Under a bird cage, a plastic droppings tray slides in and out from the front. The floor of the tray is smaller than the frame around it, so only two bearers, running front to back, hold it up.

- The bearer is welded between the frame's front and back rails, whose inner faces are 405 mm apart. Both are 10 mm high.
- Its top must be level with the rails' tops, or the tray would catch on its way out.
- The stand's seat is 12 mm below that level; stay above it.
- A full tray with wet litter weighs up to 4 kg, so 20 N falls on each bearer, at worst in the middle.
- Coated 80 µm and cleaned with a damp cloth.
- Yearly need: 40,000.

A 10 mm square tube with a 1 mm wall is as high as the rails, so it lies level with them at top and bottom and can be welded flat in a jig. It stays 2 mm above the seat.

Over 405 mm, 20 N in the middle gives 20 x 405 / 4 / 90 mm³ = 22 MPa and a sag of about 0.3 mm. The tray will not notice that, so S235 mild steel serves.

The bearer is sawn square at both ends and has no holes. The rails close its ends, so damp litter cannot get inside, and the tray slides on a smooth face with rounded edges.

The model, in OpenSCAD:

```openscad
// Tray bearer.

$fn = 96;

TUBE = 10;
TUBE_WALL = 1;
TUBE_R = 1.5;
RIVET_NUT_HEAD_T = 0.5;
CAGE_D = 446;
SIDE_W = CAGE_D - 2 * (TUBE + RIVET_NUT_HEAD_T);
length = SIDE_W - 2 * TUBE;
size = TUBE;

module rounded_square(size, r) {
    offset(r = r)
        square(size - 2 * r, center = true);
}

rotate([90, 0, 90])
    linear_extrude(height = length, center = true)
        difference() {
            rounded_square(size, TUBE_R);
            rounded_square(size - 2 * TUBE_WALL, TUBE_R - TUBE_WALL);
        }
```
